Between a quadcopter's battery and its roof plate goes a part that stops the pack sliding and keeps it off the screws.

- The roof is flat and 27 mm wide here, with triangular openings down its middle.
- Four button heads stand on it, 5.7 mm across and 1.65 mm high, centred 34 mm fore and aft of the middle and 10 mm to each side. The pack is longer than their spacing and lies over them.
- The pack weighs up to 750 g, is strapped down, and presses with 58 N at full thrust.
- Packs are changed many times a day, so the part must stay on the roof.
- Dry weather, dust and grass. 400 a year.

Grip and a soft seat call for rubber. I use adhesive-backed chloroprene sheet, which stays on the roof when the pack is lifted off.

The screw heads set the thickness. At 2 mm the pad stands 0.35 mm above them. The openings in the roof leave about 800 of the pad's 1482 mm² supported. 58 N over that is 0.07 MPa, which squeezes the rubber by a few hundredths of a millimetre, so the pack stays clear.

The heads also set the length. Their inner edges are 62.3 mm apart, and 57 mm leaves 2.6 mm at each end for sticking it on by hand. The width of 26 mm stays half a millimetre inside each edge of the roof, so the strap does not catch and peel it. The corners are rounded to 2 mm for the same reason.

A plain outline like this is cut with a steel-rule die, which is cheap enough for 400 a year.

The model, in build123d:

```python
"""Battery pad."""

from build123d import *

PAD_T = 2
PAD_L, PAD_W, PAD_R = 57, 26, 2

with BuildPart() as pad:
    with BuildSketch():
        RectangleRounded(PAD_L, PAD_W, PAD_R)
    extrude(amount=PAD_T)

result = pad.part
```
